- Hollow shaft that takes drive from an input wheel to three crank gears in a turntable's reducer.
- Datum: axis, and the lower bearing's lower face; heights upwards.
- Bearings: two of 60 x 78 x 10 mm, at 0 to 10 and 64 to 74 mm.
- Input wheel: 66 mm bore, at 13 to 31 mm; pressed on from below, with a 6 x 6 x 16 mm key centred at 22 mm.
- Crank gears: 33 teeth, module 1.75, 20 degrees, at 51 to 61 mm, 70.875 mm from the axis. This part slides up into them.
- A 50 mm tube turns inside it.
- The reducer's ratio needs 48 teeth here.
- Peak torque 83 N m; 416 rpm; in grease.
- The shop cannot grind tooth flanks.
- 10 a year.

The tube inside and the bearings outside leave little wall. A 53 mm bore gives the tube 1.5 mm of air all round, and 3.0 mm of steel remains under the keyway.

Each crank gear takes a third of 83 / 0.042 = 1,980 N. On 10 mm of face that is roughly 95 MPa at the tooth root. Quenched and tempered 42CrMo4 carries this. Since the flanks cannot be ground, the teeth are hobbed first and then nitrided, which hardly warps them.

The teeth are 13 mm wide, so they overlap the crank gears at both ends. Their upper ends are chamfered 1.5 mm to find mesh. The 76 mm neck below lies under the tooth roots, so the hob can run out over it, and its lower end is the wheel's stop.

The 60.02 mm journals and 66.06 mm wheel seat are ground last, with a relief at each shoulder.

The part in CadQuery (millimetres):

```python
"""Centre gear. Hollow shaft of the input wheel; its teeth drive the reducer's three crankshafts.

Z points up, and z = 0 lies 96 mm above the datum, the lower bearing's lower face.
"""

import math
import cadquery as cq

BREAK = 0.5
RV_BOTTOM = -32
PRESSURE_ANGLE, BACKLASH = 20, 0.08
TOOTH_LEAD = 1.5  # on the ends that slide into mesh
SUN_MODULE = 1.75
SUN_TEETH = 48
SUN_Z = -47
SUN_W = 13
WHEEL_Z = -83
WHEEL_W = 18
GEAR_BORE, GEAR_NECK_D, GEAR_SHOULDER_D = 53, 76, 66
WHEEL_PRESS, WHEEL_KEY_L = 0.06, 16  # comes onto the wheel's seat
RELIEF_R, RELIEF_DEPTH, RELIEF_W, RELIEF_ANGLE = 0.6, 0.3, 2.5, 15  # DIN 509 E, at each ground shoulder
GEAR_BEARING, JOURNAL_D = (60, 78, 10), 60.02  # ISO 15 size 61812, on m5 journals
KEY_W = 6
KEY_SHAFT_DEPTH = 3.5
CASE_FLOOR = -86


def turned(*corners):
    """The solid that a closed outline of (radius, z) sweeps about Z."""
    return cq.Workplane("XZ").polyline(corners).close().revolve(360, (0, 0, 0), (0, 1, 0))


def gear_outline(module, teeth, z):
    """Involute teeth, one of them on +X."""
    pitch_r, angle = module * teeth / 2, math.radians(PRESSURE_ANGLE)
    base, root, tip = pitch_r * math.cos(angle), pitch_r - 1.25 * module, pitch_r + module
    pitch = 2 * math.pi / teeth

    def polar(r, a):
        return (r * math.cos(a), r * math.sin(a))

    def flank(r, side, k):
        roll = math.acos(base / r)
        half = (math.pi * module / 2 - BACKLASH) / (2 * pitch_r) + math.tan(angle) - angle - math.tan(roll) + roll
        return polar(r, k * pitch + side * half)

    radii = [root + (tip - root) * (k / 4) ** 1.5 for k in range(5)]
    outline = cq.Workplane("XY", origin=(0, 0, z)).moveTo(*flank(root, -1, 0))
    for k in range(teeth):
        outline = (
            outline.spline([flank(r, -1, k) for r in radii[1:]], includeCurrent=True)
            .threePointArc(polar(tip, k * pitch), flank(tip, 1, k))
            .spline([flank(r, 1, k) for r in radii[-2::-1]], includeCurrent=True)
            .threePointArc(polar(root, (k + 0.5) * pitch), flank(root, -1, k + 1))
        )
    return outline.close()


GEAR_TOP, GEAR_BOTTOM = RV_BOTTOM + GEAR_BEARING[2], CASE_FLOOR - GEAR_BEARING[2]
WHEEL_SEAT_D, WHEEL_KEY_Z = GEAR_SHOULDER_D + WHEEL_PRESS, WHEEL_Z + WHEEL_W / 2


def ground_seat(d, free_end, shoulder):
    """Its corners from the chamfer at the free end to the relief at the shoulder."""
    r, way = d / 2, math.copysign(1, shoulder - free_end)
    run_out = RELIEF_DEPTH / math.tan(math.radians(RELIEF_ANGLE))
    return [(r - BREAK, free_end), (r, free_end + way * BREAK), (r, shoulder - way * RELIEF_W),
            (r - RELIEF_DEPTH, shoulder - way * (RELIEF_W - run_out)), (r - RELIEF_DEPTH, shoulder)]


def tooth_lead(module, teeth, z):
    """What a chamfer takes off the teeth's upper ends."""
    tip = module * (teeth / 2 + 1)
    return turned((tip - 2 * TOOTH_LEAD, z + TOOTH_LEAD), (tip + TOOTH_LEAD, z - 2 * TOOTH_LEAD), (tip + TOOTH_LEAD, z + TOOTH_LEAD))


bore, neck, shoulder, rim = GEAR_BORE / 2, GEAR_NECK_D / 2, GEAR_SHOULDER_D / 2, SUN_MODULE * (SUN_TEETH / 2 - 1.5)
lower, upper = ground_seat(JOURNAL_D, GEAR_BOTTOM, CASE_FLOOR), ground_seat(JOURNAL_D, GEAR_TOP, RV_BOTTOM)
seat = ground_seat(WHEEL_SEAT_D, CASE_FLOOR, WHEEL_Z + WHEEL_W)
roots = [lower[-1], seat[-1], upper[-1], (neck, SUN_Z), (shoulder, SUN_Z + SUN_W)]

section = cq.Sketch().polygon(
    [(bore, GEAR_BOTTOM), *lower, *seat, (neck, WHEEL_Z + WHEEL_W), (neck, SUN_Z), (rim, SUN_Z), (rim, SUN_Z + SUN_W),
     (shoulder, SUN_Z + SUN_W), (shoulder, RV_BOTTOM), *upper[::-1], (bore, GEAR_TOP), (bore, GEAR_BOTTOM)]
)
for root in roots:
    section = section.reset().vertices(cq.selectors.NearestToPointSelector((*root, 0))).fillet(RELIEF_R)
section = section.reset()

teeth = gear_outline(SUN_MODULE, SUN_TEETH, SUN_Z).moveTo(0, 0).circle(neck).extrude(SUN_W)
keyway = (
    cq.Workplane("YZ", origin=(shoulder - KEY_SHAFT_DEPTH, 0, WHEEL_KEY_Z))
    .slot2D(WHEEL_KEY_L, KEY_W, 90)
    .extrude(KEY_W)
)
gear = (
    cq.Workplane("XZ")
    .placeSketch(section)
    .revolve(360, (0, 0, 0), (0, 1, 0))
    .union(teeth)
    .cut(tooth_lead(SUN_MODULE, SUN_TEETH, SUN_Z + SUN_W))
    .cut(keyway)
)

result = gear
```
